Joining a robot's hand to its upper arm for good, this pivot must let the hand turn by finger while a spring keeps the pose. Heights run from the arm's inner face. The aluminium arm is 1.5 mm thick there, with a 2.6 mm hole opened at 45 degrees to 3.4 mm on the inner face. A wave spring with a 4.5 mm bore fills 1.5 to 2.25 and pushes with 12 N. The hand lies from 2.25 to 4.25, with a 4 mm hole opened at 45 degrees to 5.2 mm on the outside. Neither end may stand proud. A sideways push brings 157 N mm. We build 400 elbows a year.

The spring only keeps its 12 N if its height is fixed, so the rivet has a shoulder. Its 3.96 mm journal stops on the arm at 1.5 mm, and the head, 5 mm across, holds the hand at the right distance and lies flush.

The tail is 2.5 mm in diameter and is flared into the arm's countersink. A solid tail would need enough force to swell the journal, so the end is drilled 1.8 mm, which leaves a 0.35 mm wall. I estimate at most 1.4 kN to flare it, to be tried on samples. Over the journal's 12.3 mm² that is 114 MPa, well below yield.

The hollow ends before the shoulder, where bending is worst. There the solid 2.5 mm section has a modulus of 1.53 mm³, so the push gives about 100 MPa. The rivet is turned from stainless 304, and its hollow end stays visible on the inside of the arm.

CAD program (CadQuery, mm):

```python
"""Elbow rivet."""

import math
import cadquery as cq

DRILL_ANGLE = 118
RUN = 0.04  # taken off a shaft that turns or slides in a reamed hole
ELBOW_SPRING_H = 0.75
ARM_T = 2
ARM_GAP = 0.25  # air between upper arm and hand; twice the scatter of the sheet
RIVET_HEAD_D, RIVET_SET_D = 5.2, 3.4  # countersinks in hand and upper arm
RIVET_D = 4
RIVET_TAIL_D = 2.5
RIVET_BORE_D, RIVET_BORE_H = 1.8, 0.7  # a solid tail would swell the journal as it is set, so it is hollow
FLARE_T = 0.3  # the tail's wall, thinned by flaring
WELL_DEPTH = ELBOW_SPRING_H - ARM_GAP


def turned(profile):
    """The half section (radius, height) of a round piece, ready to revolve about Z."""
    return cq.Workplane("XZ").polyline(profile).close()


def rivet_profile():
    """As set, from the floor of the hollow round the flare to the head: z = 0 is the inner face of the upper arm."""
    top, shoulder, shank, tail = 2 * ARM_T + ARM_GAP, ARM_T - WELL_DEPTH, (RIVET_D - RUN) / 2, RIVET_TAIL_D / 2
    head, hollow, mouth = RIVET_HEAD_D / 2 - 0.1, RIVET_BORE_D / 2, RIVET_SET_D / 2 - FLARE_T * math.sqrt(2)
    return [(0, RIVET_BORE_H + hollow / math.tan(math.radians(DRILL_ANGLE / 2))), (hollow, RIVET_BORE_H),
            (hollow, mouth - hollow), (mouth, 0), (RIVET_SET_D / 2, 0), (tail, RIVET_SET_D / 2 - tail),
            (tail, shoulder), (shank, shoulder), (shank, top - 0.1 - head + shank), (head, top - 0.1), (head, top), (0, top)]


# the shoulder sets the wave spring's height
rivet = turned(rivet_profile()).revolve(360, (0, 0, 0), (0, 1, 0))

result = rivet
```
